A servo motor with a peak torque of 28.6 N m turns a robot's first axis through a spur stage, and this is the stage's large gear. It is driven at up to 870 rpm by a 30-tooth pinion of module 2, with 20° teeth thinned by 0.1 mm, at 126 mm centre distance, and it sits on a hollow hub with a 76 mm pilot, a flat shoulder and eight M5 threads on a 90 mm circle. From that shoulder the greased gear room is 20 mm high and 212 mm wide, screw heads included; play at the teeth may reach 0.25 mm, both directions of turning are used equally, and 400 gears are needed a year.

The centre distance fixes the teeth: 2 × 126 / 2 − 30 = 96, for a ratio of 3.2. The pinion pushes with 28.6 N m / 0.030 m = 950 N. On a 15 mm face this bends a tooth with about 950 / (15 × 2 × 0.44) = 72 MPa, which is low for hardened 16MnCr5.

I turn the blank, hob the teeth and case-harden them against wear. Grinding the flanks would cost more than the play requires. Each tooth is thinned by 0.1 mm instead, so the pair has 0.2 mm of play. Only the bore and the seat are ground, because they centre the gear.

The web is 10 mm thick inside a recess that widens from 160 to 170 mm. The 5 mm high screw heads lie flush in it, 5 mm under the room's ceiling, and the recess removes about 0.7 kg of spinning steel.

The part in build123d (millimetres):

```python
"""Centre gear. ."""

import math
from typing import NamedTuple
from build123d import *

LEAD = 0.8  # lead-in chamfer
CUTTER = 20  # the end mill that shapes pads and pockets
CLEAR = {3: 3.4, 4: 4.5, 5: 5.5, 6: 6.6, 8: 9, 10: 11, 12: 13.5}


def ring(pcd, count, start=0.0):
    """Spots evenly spaced on a circle."""
    return [polar(pcd / 2, start + 360 * k / count) for k in range(count)]


def polar(r, angle):
    return r * math.cos(math.radians(angle)), r * math.sin(math.radians(angle))


HUB_PILOT = 76
HUB_SPOTS = ring(90, 8)
MODULE = 2
GEAR_TEETH = 96
BACKLASH = 0.1
GEAR_W = 15
GEAR_GRIP = 10
GEAR_RECESS = 170


def up(x=0.0, y=0.0, z=0.0):
    return Plane((x, y, z), (1, 0, 0), (0, 0, 1))


def slope(degrees):
    return math.tan(math.radians(degrees))


def turned(*profile):
    """A solid of revolution about z from its corners (radius, z)."""
    with BuildPart() as solid:
        with BuildSketch(Plane.XZ):
            Polygon(*profile, align=None)
        revolve(axis=Axis.Z)
    return solid.part


def sector(inner, outer, start, end, radius):
    """A piece of a ring between two angles, with rounded corners."""
    arcs = [[polar(r, a) for a in (start, (start + end) / 2, end)] for r in (inner, outer)]
    with BuildSketch() as outline:
        with BuildLine():
            ThreePointArc(*arcs[1])
            Line(arcs[1][-1], arcs[0][-1])
            ThreePointArc(*arcs[0][::-1])
            Line(arcs[0][0], arcs[1][0])
        make_face()
        fillet(outline.vertices(), radius)
    return outline.sketch


class Cut(NamedTuple):
    """A machined feature at each spot of a plane whose z points out of the metal; "over" is the stock above that plane."""
    kind: str
    plane: Plane
    spots: list
    size: float
    depth: float = 0
    over: float = 0
    other: float = 0  # a pad's second side, a seat's cored diameter, a spigot's surround, a thread's pitch
    lead: float = 0
    tool: float = CUTTER
    jig: bool = False


def drilled(plane, spots, d, depth, over=0):
    return Cut("drilled", plane, spots, d, depth, over)


def pilot_drill(cut):
    """Diameter and full depth of the hole that is drilled first."""
    if cut.kind == "tapped":
        return round((cut.size - cut.other) * 10 + 0.01) / 10, cut.depth + 2.5 * cut.other
    return (round(cut.size - 0.2, 1), cut.depth + (0 if cut.jig else 1.5)) if cut.kind == "reamed" else (cut.size, cut.depth)


def cutter(cut):
    """What the tools take away for one spot."""
    r, top = cut.size / 2, cut.over + 0.01
    if cut.kind == "pad":
        with BuildPart() as room:
            with BuildSketch():
                RectangleRounded(cut.size, cut.other, cut.tool / 2 - 0.001)
            extrude(amount=cut.over)
        return room.part
    if cut.kind == "track":
        with BuildPart() as room:
            extrude(sector(cut.size - cut.other / 2, cut.size + cut.other / 2, -cut.depth, cut.depth, cut.tool / 2), cut.over, dir=(0, 0, 1))
        return room.part
    if cut.kind == "spigot":
        return turned((r - cut.lead, 0), (r, -cut.lead), (r, -cut.depth), (cut.other / 2, -cut.depth), (cut.other / 2, 0))
    mouth = [(r, -cut.lead), (r + cut.lead, 0), (r + cut.lead, top)] if cut.lead else [(r, top)]
    if cut.kind in ("seat", "spotface"):
        return turned((0, -cut.depth), (r, -cut.depth), *mouth, (0, top))
    d, deep = pilot_drill(cut)
    step = [(d / 2, -cut.depth)] * (deep > cut.depth) + [(r, -cut.depth)] if d < cut.size else []
    return turned((0, -deep - d / 2 * slope(31 if cut.jig else 20)), (d / 2, -deep), *step, *mouth, (0, top))


def machine(*setups):
    """Takes the features of each set-up out of the part that is being built."""
    for setup in setups:
        tools = [(cutter(cut), cut) for cut in setup.values()]
        add([tool.moved(cut.plane.location * Pos(*spot)) for tool, cut in tools for spot in cut.spots], mode=Mode.SUBTRACT)


def gear_outline(teeth):
    """Involute teeth of 20 degrees, one of them on +x; they run as hobbed and hardened, with their flanks not ground"""
    pitch_r = MODULE * teeth / 2
    base_r, tip_r, root_r = pitch_r * math.cos(math.radians(20)), pitch_r + MODULE, pitch_r - 1.25 * MODULE

    def half_angle(r):
        pressure = math.acos(min(base_r / r, 1))
        return math.degrees((math.pi * MODULE / 2 - BACKLASH) / (2 * pitch_r) + slope(20) - math.radians(20) - math.tan(pressure) + pressure)

    edges = []
    for k in range(teeth):
        flanks = [[polar(r, 360 * k / teeth + side * half_angle(r)) for r in (root_r, pitch_r, tip_r)] for side in (-1, 1)]
        edges += [Edge.make_three_point_arc(*flanks[0]), Edge.make_line(flanks[0][2], flanks[1][2]), Edge.make_three_point_arc(*flanks[1][::-1]),
                  Edge.make_line(flanks[1][0], polar(root_r, 360 * (k + 1) / teeth - half_angle(root_r)))]
    return Face(Wire(edges))


GEAR_CUTS = {"screw holes": drilled(up(z=GEAR_GRIP), HUB_SPOTS, CLEAR[5], GEAR_GRIP + 0.5)}
GEAR_INSIDE = [(HUB_PILOT / 2 + LEAD, 0), (HUB_PILOT / 2, LEAD), (HUB_PILOT / 2, GEAR_GRIP), (GEAR_RECESS / 2 - 5, GEAR_GRIP), (GEAR_RECESS / 2, GEAR_W)]

with BuildPart() as gear:
    extrude(gear_outline(GEAR_TEETH), GEAR_W, dir=(0, 0, 1))
    add(turned((0, 0), *GEAR_INSIDE, (0, GEAR_W)), mode=Mode.SUBTRACT)
    machine(GEAR_CUTS)

result = gear.part
```
